A robot's control cabinet needs a panel that is wired on the bench and then lowered in. Places are in mm from the cabinet's lower left rear corner. Four M5 standoffs, 6 mm high, stand on the rear wall at 47 and 469 across, 56 and 242 up. The panel carries about 5 kg:
- servo drive, M4 at (56, 186) and (308, 186)
- controller, M4 at (392, 170) and (392, 250)
- line filter, M4 at (290, 18) and (290, 86)
- switchgear rail, M4 at (76, 58) and (254, 58)
- relay board, M3 at 323 and 453 across, 54 and 154 up
- earth stud, M4 at (262, 100)

Screws with 10 mm heads at a height of 272 must stay within reach. Yearly need: 200.

Everything on this panel is screwed from the front, so that a unit can be changed in place with the rear wall only 6 mm behind. I use 2 mm DC01 with pressed-in nuts: nine M4 in 5.4 mm holes and four M3 in 4.2 mm holes. The nuts stand at most 2 mm proud behind, well inside the gap. The line filter's lower nut, at 18 up, sets the bottom edge: a pressed-in M4 nut needs about 7 mm, or the edge bulges and the nut holds less. An edge at 12 would leave it only 6 mm, so the edge lies at 11.

The outline is 436 x 249 mm, from 40 to 476 across and 11 to 260 up. Its top edge stays 7 mm below the heads of the screws at 272, so the cabinet can be taken down with the panel in place. Four 5.5 mm holes fit the standoffs.

A plain blank would hold nothing, so all 17 holes are cut through together with the outline, at the places listed above: 5.4 mm at the nine M4 places, 4.2 mm at the four M3 places and 5.5 mm at the four standoffs.

It is cut flat by laser, without bends, and weighs about 1.7 kg. Zinc plating rather than paint keeps the surface conductive, so the earth stud bonds the panel and the metal cases on it.

CAD program (OpenSCAD, mm):

```openscad
// Backplate. x runs across and y up from the cabinet's lower left rear corner; z = 0 is the panel's rear face, and its front looks toward +z.

$fn = 96;

eps = 0.01;
sheet = 2;
backplate_x = [40, 476];
backplate_z = [11, 260];  // leaves the line filter's lower nut 7 mm to the edge
corner_r = 3;
holes = [  // diameter, places
    [5.4, [[56, 186], [308, 186], [392, 170], [392, 250], [290, 18], [290, 86], [76, 58], [254, 58], [262, 100]]],  // M4 nuts: drive, controller, line filter, rail, earth stud
    [4.2, [[323, 54], [453, 54], [323, 154], [453, 154]]],  // M3 nuts: relay board
    [5.5, [[47, 56], [469, 56], [47, 242], [469, 242]]],  // M5 screws into the standoffs
];

module rect(x0, x1, y0, y1, r = 0) {
    translate([x0, y0])
        offset(r = r)
            offset(delta = -r)
                square([x1 - x0, y1 - y0]);
}

module backplate() {
    difference() {
        linear_extrude(height = sheet)
            rect(backplate_x[0], backplate_x[1], backplate_z[0], backplate_z[1], corner_r);
        for (hole = holes, place = hole[1])
            translate([place[0], place[1], -eps])
                cylinder(d = hole[0], h = sheet + 2 * eps);
    }
}

backplate();
```
